Seven cables and hoses rise through the hollow swing axis of a robot. Just above the turret a two-part block clamp grips them, so that all twist stays in the free length below.

- Fixing: two M8 threads, 46 mm apart, in a level pad. The swing axis is vertical and 80 mm from their midpoint. The pad is 40 mm long in that direction.
- Clamp: 86 mm wide, 30 high, 66 deep when closed, centred on the axis and 21 mm above the pad. Its back needs an upright seat, with threads for two M6 × 70 screws, 66 mm apart, which reach 8 mm past the clamp's back.
- Near the axis the turret's top lies 1 mm below the pad. A rubber lip of Ø62 stands 6 mm above pad level round the axis.
- Pull on the harness: 200 N along the axis.
- Yearly need: 400.

The clamp's back lies 80 − 33 = 47 mm from the screws, and that is where the upright leg must stand. So the part is a plain L, cut from 5 mm S355 and bent once.

The leg's face at 47 mm leaves 2 mm to the rubber lip. It is 36 mm high, level with the clamp's top, and as wide as the clamp, 86 mm. The M6 screws thread into the leg itself, through its full 5 mm, and their ends stand free behind it.

A pull of 200 N on the axis, 80 mm from the foot's screws, makes 16 N m. Across the two 9 mm holes 68 mm of width remain, so the stress is about 57 MPa. The foot overhangs its pad toward the axis and clears the turret's top by 1 mm.

CAD program (OpenSCAD, mm):

```openscad
// Harness bracket.

$fn = 96;
eps = 0.01;

CLEAR_M8 = 9;
TAPPED_M6 = 6;

CLAMP_SIZE = [30, 86, 33];
CLAMP_SCREWS = [[0, -33], [0, 33]];
DECK_CROWN = 350;
HARNESS_PAD = [-80, 40, 36, DECK_CROWN + 1]; // middle, length, half width, top
BRACKET_SCREWS = [[-23, 0], [23, 0]];
BRACKET_T = 5;
CLAMP_HEIGHT = 21; // of the turret's harness clamp above its bracket's foot
HARNESS_BRACKET_PATH = [
    [-16, 0],
    [-HARNESS_PAD[0] - CLAMP_SIZE[2], 0],
    [-HARNESS_PAD[0] - CLAMP_SIZE[2], CLAMP_HEIGHT + CLAMP_SIZE[0] / 2]
];

function bend_radius(t) = t > 3 ? 1.5 * t : t;

function arc(centre, r, from, to, steps = $fn / 4) =
    [for (k = [0 : steps])
        let (a = from + (to - from) * k / steps)
        centre + r * [cos(a), sin(a)]];

// The section of sheet bent up square: one face follows the path, the other lies t to its left.
module strip(path, t) {
    inner = bend_radius(t);
    outer = inner + t;
    centre = path[1] + [-outer, outer];
    polygon(concat(
        [path[0]],
        arc(centre, outer, -90, 0),
        [path[2], path[2] - [t, 0]],
        arc(centre, inner, 0, -90),
        [path[0] + [0, t]]
    ));
}

// Like holes, drilled down from the face at z = 0.
module holes(places, d, depth) {
    for (p = places)
        translate([p[0], p[1], -depth - eps])
            cylinder(d = d, h = depth + 2 * eps);
}

module clamp_seat() {
    translate([0, HARNESS_BRACKET_PATH[1][0], CLAMP_HEIGHT])
        rotate([-90, 0, 0])
            rotate([0, 0, 90])
                children();
}

module bracket() {
    difference() {
        rotate([90, 0, 90])
            linear_extrude(height = CLAMP_SIZE[1], center = true)
                strip(HARNESS_BRACKET_PATH, BRACKET_T);

        // foot holes
        translate([0, 0, BRACKET_T])
            holes(BRACKET_SCREWS, CLEAR_M8, BRACKET_T);

        // clamp taps
        clamp_seat()
            holes(CLAMP_SCREWS, TAPPED_M6, BRACKET_T);
    }
}

bracket();
```
